At the wrist of a container crane, a small camera on each side looks down past the gripper. It needs a holder on the outer face of a 15 mm steel cheek.

- Camera: 180 g, 40 × 40 mm, 38 mm thick, held by one M6 × 45 screw and turned on it to aim.
- The screw's axis runs parallel to the cheek, 28 mm out from its face and 11 mm above its lower edge.
- A hood over the camera leaves 59 mm of room out from the cheek.
- The holder must not reach below the cheek's lower edge.
- Jolts each time a container is set down; spray and dirt.
- Quantity: 120 a year.

The camera is aimed by turning it on its single screw, so a flat face square to that screw is all it needs. That makes the holder a small plate standing out from the cheek, welded along its root.

It is 8 mm S355. The screw passes 38 mm of camera and has 7 mm left for the thread, which the plate holds without a nut that could get lost inside the hood.

The plate reaches 40 mm out, 12 mm past the screw and well inside the hood. It tapers from 35 mm high at the cheek to 23 mm at the end, so the weld is longest where the jolts bend it. Its lower edge is level with the cheek's. The two outer corners have a 6 mm radius. It is laser cut and painted with the wrist.

The part in OpenSCAD (millimetres):

```openscad
// Camera lug, drawn flat: x runs out from the cheek's face and y runs up, from a zero 148 above the cheek's lower edge.

$fn = 96;

WALL = 8;
SIDE_CAMERA_AT = [28, -137];

x = SIDE_CAMERA_AT[0];
z = SIDE_CAMERA_AT[1];

corner_radius = 6;
hole_d = 6;
eps = 0.01;

outer_x = x + 12;
bottom = z - 11;
outer_top = z + 12;
inner_top = z + 24;

// The top edge falls towards the outer end.
slope = atan2(inner_top - outer_top, outer_x);
round_x = outer_x - corner_radius;
upper_round_y = outer_top + corner_radius * tan(slope) - corner_radius / cos(slope);

module outline() {
    hull() {
        polygon([[0, bottom], [round_x, bottom], [0, inner_top]]);
        translate([round_x, bottom + corner_radius]) circle(r = corner_radius);
        translate([round_x, upper_round_y]) circle(r = corner_radius);
    }
}

difference() {
    linear_extrude(WALL) outline();
    translate([x, z, -eps]) cylinder(d = hole_d, h = WALL + 2 * eps);
}
```
